A split nut in a slide's carriage must stay free of play as it wears. This part crosses the carriage and pushes one nut half along the screw.

Measured along its hole, from the carriage's centre:
- Hole 6 mm across, entered from the right, ending at −17.5; between −7 and +7 it is open to the nut's pocket
- Nut half, fibre-filled polymer, from −7 to −0.1: its wall slants 7 degrees, lies 1.8 mm from this part's axis at the centre and gets farther away to the right
- Spring: 3.2 mm outside, 10.7 mm long when fitted, pushing left from a plug at 17.2
- 445 N along the screw must not push this part back; friction at least 0.12
- Follow 0.6 mm of wear, and allow 2 mm of withdrawal

2,000 a year; no adjustment in service.

A round pin with one slanted flat does the job: its back bears in the drilled hole on both sides of the pocket, and the flat bears on the nut. It is turned from stainless 303 at 5.9 mm, 0.1 under the hole, and the flat is milled at 7 degrees.

With friction on both faces, 7 degrees holds from tan 3.5° = 0.06 up, half of what is promised. The thrust therefore goes into solid metal and the spring only feeds the pin. Moving 5 mm left gives 5 × tan 7° = 0.6 mm of take-up.

The pin reaches from −11.5 to 14.5. That leaves 6 mm in front for its advance and 2.7 mm behind for withdrawal. The spring needs 10.7 mm, so it sits in a bore 3.5 mm across and 8 deep in the tail. The flat runs out before the tail, which stays fully round. Both ends are chamfered 0.4 mm.

CAD program (build123d, mm):

```python
"""Nut wedge. Along x, with x = 0 in the carriage's middle and its flat toward -y; the spring sits in its tail."""

from math import radians, tan
from build123d import *

EDGE = 0.4  # lead-in chamfers
WEDGE_D = 5.9
WEDGE_TIP, WEDGE_TAIL, WEDGE_FLAT, WEDGE_ANGLE = -11.5, 14.5, 1.8, 7  # it goes 2 back, and 5 on for 0.6 of wear
WEDGE_BORE = 3.5
WEDGE_BORE_DEPTH = 8


def slope(angle):
    return tan(radians(angle))


with BuildPart() as wedge:
    with BuildSketch(Plane.YZ.offset(WEDGE_TIP)):
        Circle(WEDGE_D / 2)
    extrude(amount=WEDGE_TAIL - WEDGE_TIP)
    chamfer(wedge.edges().filter_by(GeomType.CIRCLE), EDGE)
    with Locations(Location((WEDGE_TAIL, 0, 0), (0, 90, 0))):
        Hole(WEDGE_BORE / 2, WEDGE_BORE_DEPTH)
    split(bisect_by=Plane((0, -WEDGE_FLAT, 0), z_dir=(slope(WEDGE_ANGLE), 1, 0)))

result = wedge.part
```
